This part carries a claw's worm drive, whose wheel turns a nut on a vertical push rod. Datum: rod axis x = y = 0, underside z = 0.

- Wheel, 27.6 mm across; two 15 × 32 × 9 bearings at z 4.5 and z 35 (lower faces). All drop in from above. The rod's 10 mm collar passes below.
- Worm, 19.5 mm across, along y at x −21.03, z 23; front bearing 6 × 13 × 5 from y −19.
- Plate behind, at y 23: 20.98 mm spigot round the worm, 5 long; M5 screws at x 17, z 7 and 26; M3 at x −36, z 37.
- Block below: 16.5 mm socket, free for 1.5 above the rod's stop washer; four M3 at x, y ±7.8.
- Cover from z 41: 35 mm recess, 3.3 deep; four M3 on a 40 mm circle, at 45°; 0.3 mm shim on the top bearing.
- Loads: 880 N along the rod; 98 N sideways, 201 mm below.
- Grease inside, rain outside; 120 yearly.

Two shafts cross at a fixed distance, so the bores that place them must come from one solid piece. I mill it from a 6061 block, with each shaft's seats bored in one set-up; 120 a year pays for no casting die.

The body is 63 × 46 × 41 mm. One 32.01 mm bore from the top holds both large bearings, so the wheel drops in with them fitted. The lower one rests on a ledge of 97 mm². Its rounded corner, up to 0.6 mm wide, leaves at least 38 mm² of that in touch, so the pressure is no more than 880 / 38 = 23 MPa, which 6061-T6 carries easily. A 34.95 mm register centres the cover. It ends at z 43.8, 0.2 mm below the top bearing, so the shim presses on the bearing and not on the housing.

The worm's 21 mm bore runs in from the rear face to a 13.01 mm seat, and also takes the rear plate's spigot. The M5 threads are 11.5 mm deep; the sideways load pulls the lower one with at most 98 × 242 / 34 = 700 N when it acts away from the plate, and the upper one with at most 98 × 201 / 26 = 760 N when it acts toward it. The M3 screws for the block below are sunk in the floor, clear of the wheel.

CAD program (CadQuery, mm):

```python
"""Gear housing."""

import math
import cadquery as cq

PITCH = {2.5: 0.45, 3: 0.5, 4: 0.7, 5: 0.8, 6: 1, 8: 1.25}  # ISO 261 coarse threads
CLEAR = {2.5: 2.9, 3: 3.4, 4: 4.5, 5: 5.5, 8: 9}  # ISO 273 medium
SUNK = 2.24  # ISO 10642 head, in diameters
LEAD_IN = 0.4
SLIP = 0.05
PRESS = 0.02
CROWN_SPIGOT_D = 16.5
CROWN_SPIGOT_H = 1.5
CROWN_BOLT = 7.8
HOUSING_R, GEAR_H, GEAR_SIDE, GEAR_CORNER_R, GEAR_BEVEL = 23, 41, 40, 12, 10.5
UPPER_BOLT_R = 20
UPPER_TAP = 7.3
REGISTER_D = 35
REGISTER_H = 3
FLOOR_T = 3.5
RELIEF_D = 30
NUT_BEARING, WORM_BEARING = (15, 32, 9), (6, 13, 5)  # 7002 and 686: bore, outside, width
NUT_SEAT_D, WORM_SEAT_D = NUT_BEARING[1] + PRESS / 2, WORM_BEARING[1] + PRESS / 2  # H7: the shafts slide in and out with their bearings on
LOWER_BEARING_Z = FLOOR_T + 1
MODULE = 1.25
TEETH = 20
WORM_PITCH_D = 17
HELIX = math.degrees(math.asin(MODULE / WORM_PITCH_D))
WHEEL_PITCH_D = MODULE * TEETH / math.cos(math.radians(HELIX))
WORM_X, WORM_Z = -round((WHEEL_PITCH_D + WORM_PITCH_D) / 2, 2), 23
NUT_ROOM_D = 11
WORM_FRONT = -19
WORM_ROOM_D = 21
MOUNT_BOLTS = [(17, 7), (17, 26)]
MOUNT_CORNER_BOLT = (-36, 37)
MOUNT_TAP = 11.5
CORNER_TAP = 7
SIDES = (-1, 1)
CROWN_BOLTS = [(sx * CROWN_BOLT, sy * CROWN_BOLT) for sx in SIDES for sy in SIDES]
UPPER_BOLTS = [(sx * UPPER_BOLT_R / math.sqrt(2), sy * UPPER_BOLT_R / math.sqrt(2)) for sx in SIDES for sy in SIDES]


def tap(spots, m, depth):
    """Blind tapped holes, drilled two pitches deeper than their thread."""
    return spots.cboreHole(m - PITCH[m], m, depth, depth + 2 * PITCH[m])


r, seat = HOUSING_R, WORM_FRONT + WORM_BEARING[2]
top = GEAR_H + REGISTER_H - 0.2  # the shim bears on the bearing, not on the register

bevel = (
    cq.Workplane("XZ")
    .polyline([(-GEAR_SIDE, 0), (GEAR_BEVEL - GEAR_SIDE, 0), (-GEAR_SIDE, GEAR_BEVEL)])
    .close()
    .extrude(r, both=True)
)
register = cq.Workplane("XY").circle((REGISTER_D - SLIP) / 2).extrude(top).faces(">Z").edges().chamfer(0.3)
spigot = (
    cq.Workplane("XY")
    .circle((CROWN_SPIGOT_D - PRESS) / 2)
    .extrude(-CROWN_SPIGOT_H)
    .faces("<Z")
    .edges()
    .chamfer(0.3)
)
housing = (
    cq.Workplane("XY", origin=(-GEAR_SIDE, 0, 0))
    .box(GEAR_SIDE + r, 2 * r, GEAR_H, centered=(False, True, False))
    .edges("|Z and >X and <Y")
    .fillet(r)
    .edges("|Z and >X and >Y")
    .fillet(1)
    .edges("|Z and <X and <Y")
    .fillet(GEAR_CORNER_R)
    .cut(bevel)
    .union(register)
    .union(spigot)
)

# nut bore
nut_top = cq.Workplane("XY", origin=(0, 0, top))
floor = cq.Workplane("XY", origin=(0, 0, FLOOR_T))
housing = (
    housing.copyWorkplane(nut_top)
    .pushPoints([(0, 0)])
    .cskHole(NUT_SEAT_D, NUT_SEAT_D + 2 * LEAD_IN, 90, top - LOWER_BEARING_Z)
    .copyWorkplane(nut_top)
    .pushPoints([(0, 0)])
    .hole(RELIEF_D, top - FLOOR_T)
    .copyWorkplane(floor)
    .pushPoints([(0, 0)])
    .hole(NUT_ROOM_D)
    .copyWorkplane(floor)
    .pushPoints(CROWN_BOLTS)
    .cskHole(CLEAR[3], SUNK * 3, 90)
)
housing = tap(housing.copyWorkplane(cq.Workplane("XY", origin=(0, 0, GEAR_H))).pushPoints(UPPER_BOLTS), 3, UPPER_TAP)

# worm bore
housing = (
    housing.copyWorkplane(cq.Workplane("ZX", origin=(WORM_X, r, WORM_Z)))
    .pushPoints([(0, 0)])
    .cskHole(WORM_ROOM_D, WORM_ROOM_D + 2 * LEAD_IN, 90, r - seat)
    .copyWorkplane(cq.Workplane("ZX", origin=(WORM_X, seat, WORM_Z)))
    .pushPoints([(0, 0)])
    .cboreHole(WORM_BEARING[1] - 2.5, WORM_SEAT_D, WORM_BEARING[2], WORM_BEARING[2] + 1)
)

# mounting face: local x runs along Z, local y along X
mount = cq.Workplane("ZX", origin=(0, r, 0))
housing = tap(housing.copyWorkplane(mount).pushPoints([(z, x) for x, z in MOUNT_BOLTS]), 5, MOUNT_TAP)
housing = tap(housing.copyWorkplane(mount).pushPoints([MOUNT_CORNER_BOLT[::-1]]), 3, CORNER_TAP)

result = housing
```
